The part closes the top of a screw jack's gear housing and holds the screw's upper bearing.

Take the housing's top face as datum. It is 56 mm round, with a 40 mm bore and four M4 threads on a 47 mm circle. On one side it runs into the worm's barrel, 70 mm wide, and there the flat ends 25 mm from the bore's axis, where the barrel's round back begins. The bearing is 32 mm across and 10 mm high, and its lower face lies 9 mm below the datum. A shim ring 0.5 mm thick goes on top of its outer ring to set the end play. Above the bearing turn two nuts, 20.8 mm across corners, and the shaft's end, which reaches 15 mm above the datum.

When the jack pushes, the bearing presses outward on this part with up to 1,133 N. The bearing must run true to the housing's bore. Grease must stay in and fingers out. Six a year.

Bearing seat and housing spigot have to be concentric, so I turn both in one chucking from 6061, then turn the boss and drill the holes in a jig. The seat and spigot are masked for anodising.

The spigot is 39.96 mm across and reaches 9 mm into the housing. Inside it the 32 mm seat ends in a shoulder 1.5 mm above the datum: room for 10 mm of bearing and 0.5 mm of shim. The shoulder runs in to 25 mm diameter, so 1,133 N presses on 313 mm² at 3.6 MPa.

The same 25 mm bore clears the nuts. It is blind at 17 mm, 2 mm above the shaft's end, inside a 36 mm boss. The flange is 8 mm thick and takes four M4 screws, each loaded with 283 N at the worst.

CAD program (FreeCAD, mm):

```python
"""Jack cover. Carries the screw's upper bearing and caps its nuts; it seats on z = 0."""

import math
import FreeCAD as App
import Part
from FreeCAD import Vector

CLEAR = {4: 4.5}  # ISO 273 medium
LEAD_IN = 0.5
PILOT_PLAY = 0.04  # off a pilot's diameter
BEARINGS = {7201: dict(d=32, w=10)}
WHEEL_BEARING = BEARINGS[7201]
SHIM = dict(t=0.5)  # DIN 988, chosen at assembly to take up the screw's end play
JACK = dict(r=28, h=67, worm_z=44)
JACK_ROOM, JACK_THROAT = 40, 25  # the wheel's chamber, and the bores past the bearings
GEAR = dict(hub_l=28)
UPPER_SEAT_Z = JACK["worm_z"] + GEAR["hub_l"] / 2
JACK_COVER = dict(t=8, boss=36, h=27, room=17, circle=47, edge=2)


def diagonals(circle):
    """Four holes on a bolt circle, at 45 degrees."""
    half = round(circle / 2 * math.sin(math.radians(45)), 2)
    return [(x, y) for x in (-half, half) for y in (-half, half)]


def drilled(d, depth, top):
    """A hole down from the point top."""
    return Part.makeCylinder(d / 2, depth, top, Vector(0, 0, -1))


def turned(profile):
    """A solid of revolution about z through (radius, z) corners."""
    points = [Vector(r, 0, z) for r, z in profile]
    face = Part.Face(Part.makePolygon(points + points[:1]))
    return face.revolve(Vector(0, 0, 0), Vector(0, 0, 1), 360)


def jack_cover_profile():
    c, e = JACK_COVER, LEAD_IN
    low, seat, spigot = UPPER_SEAT_Z - JACK["h"], WHEEL_BEARING["d"] / 2, (JACK_ROOM - PILOT_PLAY) / 2
    shoulder = low + WHEEL_BEARING["w"] + SHIM["t"]
    return [(0, c["room"]), (JACK_THROAT / 2, c["room"]), (JACK_THROAT / 2, shoulder), (seat, shoulder), (seat, low + e), (seat + e, low),
            (spigot - e, low), (spigot, low + e), (spigot, 0), (JACK["r"], 0), (JACK["r"], c["t"] - e), (JACK["r"] - e, c["t"]), (c["boss"] / 2, c["t"]),
            (c["boss"] / 2, c["h"] - c["edge"]), (c["boss"] / 2 - c["edge"], c["h"]), (0, c["h"])]


cover = turned(jack_cover_profile())
for x, y in diagonals(JACK_COVER["circle"]):
    cover = cover.cut(drilled(CLEAR[4], JACK_COVER["t"], Vector(x, y, JACK_COVER["t"])))

result = cover
Part.show(result)
```
